Two battery packs slide into a vehicle from left and right and plug into sockets that stand back to back in the middle. This part carries both sockets.

It stands upright between the hull's aluminium floor and top, 200 mm apart, and is welded to both. Take the vehicle's centre line and the floor as datum. Each socket's back must lie within 3 mm of the centre line; its contacts float and take up the rest.

A socket is held by two M4 screws, 141 mm above the floor, at +37 and −45 mm from the middle along the vehicle. The other socket is turned by half a turn, so its screws sit at −37 and +45. The ears reach 43 and 51 mm from the middle.

Allow 200 N of plugging force from either side. Dry inside the hull; 20 a year.

A flat plate does this: 108 × 200 mm of 4.76 mm 5052-H32, laser-cut, tapped, and welded in along its top and bottom edges. It is the same alloy family as the hull, so it welds without trouble.

Half the thickness is 2.4 mm, which keeps each socket's back inside the 3 mm limit. The width covers the longer ears, at 51 mm, with 3 mm to spare on each side.

All four holes are M4 threads cut straight into the plate, with nearly seven turns each. Because the ears are unequal, the two sockets' screws miss each other: the holes lie 8 mm apart, with 4 mm of metal between them. No nuts are needed where nobody could reach them.

With 200 N at 141 mm up a 200 mm span, the bending moment is 8.3 N m. Across the four holes that is about 24 MPa.

CAD program (FreeCAD, mm):

```python
"""Socket plate. Stands between the batteries, with a socket on each face.
Drawn lying flat: own x runs along the vehicle, own y is up, with y = 0 at 100 above the floor; the vehicle's centre line lies at half the thickness"""

import FreeCAD as App
import Part
from FreeCAD import Vector

T5 = 4.76
GROUND_CLEARANCE, SKID_T = 203, 6
WALL_H = 200
FLOOR_Z = GROUND_CLEARANCE + SKID_T
WALL_Z = FLOOR_Z + T5
MID_Z = WALL_Z + WALL_H / 2
GUIDE_FOOT = (22, 15)
TRAY_Z = WALL_Z + GUIDE_FOOT[1]
PLUG_Z = 126
PLUG_EARS = (37, -45)
SOCKET_PLATE_W = 108

SOCKET_Z = TRAY_Z + PLUG_Z
SOCKET_PLATE_HOLES = [(s * y, SOCKET_Z - MID_Z) for s in (1, -1) for y in PLUG_EARS]

plate = Part.makeBox(SOCKET_PLATE_W, WALL_H, T5, Vector(-SOCKET_PLATE_W / 2, -WALL_H / 2, 0))
holes = [Part.makeCylinder(4 / 2, T5, Vector(x, y, 0)) for x, y in SOCKET_PLATE_HOLES]

result = plate.cut(holes)
Part.show(result)
```
